In a robot's elbow, a servo motor drives a gear that sits far beyond the end of its shaft. One part must hold the motor and a bearing for the gear. Distances are from the elbow's machined face, inward.

- Elbow: 95 mm bore, 19 mm deep, and four M6 threads on a 112 mm square. Behind it the room is 108 mm wide. A step at the bore's mouth holds a 2 mm O-ring, which needs a flat face against it.
- Motor: mounting face 15 mm outside the elbow; pilot 95 x 4 mm; four M8 screws on a 115 mm circle; flange 100 mm square.
- Bearing 35 x 62 x 14 mm, from 61 to 75 mm; it arrives on the gear, from the inside.
- The gear's hub, 33 mm across beyond the bearing, passes through.
- Tooth load 340 N, 26 mm beyond the bearing's middle.
- Grease must stay in.
- 200 a year.

Motor pilot, elbow spigot and bearing seat must share one axis, so I turn them on one piece of 6061-T6, then square and drill its flange on the mill and anodise it. The gear overhangs its bearing, so the nose takes more than the tooth load: about the motor's face, 340 x 109 / 83 = 450 N. That bends the nose with less than 1 N/mm2, so aluminium is enough.

The flange is 130 mm square and 15 thick, which sets the motor's face. It has through threads for the motor and clearance holes for the elbow's screws. A 94.95 mm spigot fills the elbow's bore, and a 76 mm nose reaches in to 75 mm. The bearing seat at its end is 62.01 mm, so the bearing slides in with the gear, and leaves a 7 mm wall. It ends at a shoulder where the bore narrows to 56, which still clears the hub by 11.5 mm all round. A step 1.5 mm deep round the motor's pilot takes a 2 mm O-ring, squeezed by a quarter. The elbow's own O-ring seals against the flange's inner face.

CAD program (CadQuery, mm):

```python
"""Pinion carrier. z = 0 is the elbow's machined face, and z points outward, to the motor: distances inward are negative."""

import cadquery as cq

PILOT_PLAY = 0.05
SEAT = 0.01
CLEAR = {3: 3.4, 4: 4.5, 5: 5.5, 6: 6.6, 8: 9, 10: 11, 12: 13.5, 16: 17.5, 20: 22}
B6007_D, B6007_WIDE = 62, 14
GROOVE_WIDE = 2.7
GROOVE_DEEP = 1.5
SMALL_PILOT, SMALL_PCD, SMALL_SCREW = 95, 115, 8
BARREL_BACK = 222
PLATE, PLATE_T = 130, 15
PLATE_BOLT_SIZE, PLATE_BOLT_SPACING = 6, 112


def steps(start, *rows, edge=0.5, bore=False):
    """(radius, level) along a stepped shaft or bore, from rows of (diameter, end), with a lead-in on every proud corner."""
    way, points = -1 if bore else 1, []
    for k, (d, end) in enumerate(rows):
        rises = [way * (d - rows[j][0]) / 2 if 0 <= j < len(rows) else 2 * edge for j in (k - 1, k + 1)]
        first, last = (edge if rise > 1.2 * edge else 0 for rise in rises)
        points += [(d / 2 - way * first, start), (d / 2, start + first), (d / 2, end - last), (d / 2 - way * last, end)]
        start = end
    return list(dict.fromkeys(points))


CARRIER_NOSE = 147
PLATE_R = 8
CARRIER_LONG = BARREL_BACK - CARRIER_NOSE

outside = steps(-CARRIER_LONG, (76, -19), (SMALL_PILOT - PILOT_PLAY, 0), (184, PLATE_T))
inside = steps(
    -CARRIER_LONG,
    (B6007_D + SEAT, B6007_WIDE + 1 - CARRIER_LONG),
    (56, PLATE_T - 5),
    (SMALL_PILOT, PLATE_T - GROOVE_DEEP),
    (SMALL_PILOT + 2 * GROOVE_WIDE, PLATE_T),
    edge=0.3,
    bore=True,
)

plate_outline = cq.Workplane("XY").box(PLATE, PLATE, 2 * (CARRIER_LONG + 1)).edges("|Z").fillet(PLATE_R)

carrier = (
    cq.Workplane("XZ")
    .polyline(outside + inside[::-1])
    .close()
    .revolve(360, (0, 0), (0, 1))
    .intersect(plate_outline)
)

# motor threads
carrier = (
    carrier.faces(">Z")
    .workplane(origin=(0, 0, PLATE_T))
    .polarArray(SMALL_PCD / 2, 45, 360, 4)
    .hole(SMALL_SCREW)
)

# screw holes
carrier = (
    carrier.faces(">Z")
    .workplane(origin=(0, 0, PLATE_T))
    .rarray(PLATE_BOLT_SPACING, PLATE_BOLT_SPACING, 2, 2)
    .hole(CLEAR[PLATE_BOLT_SIZE])
)

result = carrier
```
